Please design the steady for one chain case on a planting unit. The unit's backbone is a square steel beam, 50 x 50 with 5 mm corners, running across the machine. Datum is the beam's centre in the side view. The chain case has a flat end face square to the beam, with two M6 threads: 82.0 behind and 21.2 above the datum, and 61.1 behind and 42.8 above. A shaft turns at 105.6 behind and 3.2 below, and a cross pin in it sweeps a 24 mm circle in the plane just outside the case's face. The chain's pull stays within the case, so only its weight and shaking arrive here, 100 N at most. Wet mud. One per machine, 1,000 a year.

The load is small, so the real task is to hold two threads in the right place from the beam. One flat plate does that: 5 mm S235, laser-cut, threaded over the beam through a 50.2 mm square window and welded there. The window locates it in both directions, so no jig has to find the angle.

The outline is a band round three circles: 45 radius about the beam, and 11 about each bolt. That leaves 11 mm or more of plate at the window's corners and enough edge round the 6.6 mm holes. The band's rear end passes 23 from the turning shaft's axis, which clears the sweeping pin by 11 mm. The plate needs no bends, as the case's face is already square to the beam.

The part in CadQuery (millimetres):

```python
"""Feed case bracket, in the side view: x rearward, y up. The beam's centre, the brief's datum, lies at (1828, 130)."""

import math
import cadquery as cq


def radial(radius, angle, centre=(0, 0)):
    return centre[0] + radius * math.cos(math.radians(angle)), centre[1] + radius * math.sin(math.radians(angle))


CLEAR = {3: 3.4, 4: 4.5, 5: 5.5, 6: 6.6, 8: 9, 10: 11, 12: 13.5, 16: 17.5}
ROTOR = (2177, 192)
CHAIN_CENTRES = 252
CHAIN_TILT = 15
FEED_TILT = 134
CROSS = radial(-CHAIN_CENTRES, CHAIN_TILT, ROTOR)
BEAM_AT = (1828, 130)
CHAIN_MOUNTS = (34, 64)


def hull(circles):
    """The outline of a band laid anticlockwise round circles (x, y, radius)."""
    pairs = list(zip(circles, [*circles[1:], circles[0]]))
    normals = [math.degrees(math.atan2(b[1] - a[1], b[0] - a[0]) - math.acos((a[2] - b[2]) / math.dist(a[:2], b[:2]))) for a, b in pairs]
    band = cq.Workplane("XY").moveTo(*radial(circles[0][2], normals[-1], circles[0]))
    for k, (a, b) in enumerate(pairs):
        start, turn = normals[k - 1], (normals[k] - normals[k - 1]) % 360
        band = band.threePointArc(radial(a[2], start + turn / 2, a), radial(a[2], normals[k], a))
        band = band.lineTo(*radial(b[2], normals[k], b))
    return band.close()


def chain_mounts(tilt):
    return [radial(m, tilt, CROSS) for m in CHAIN_MOUNTS]


def beam_plate(profile, thickness, d, centres):
    """A plate in the side view, threaded on the beam."""
    beam = (
        cq.Workplane("XY")
        .center(*BEAM_AT)
        .rect(2 * 25.1, 2 * 25.1)
        .extrude(thickness)
        .edges("|Z")
        .fillet(5)
    )
    return profile.pushPoints(centres).circle(d / 2).extrude(thickness).cut(beam)


bolts = chain_mounts(FEED_TILT)
result = beam_plate(hull([(*BEAM_AT, 45), *[(*c, 11) for c in bolts]]), 5, CLEAR[6], bolts)
```
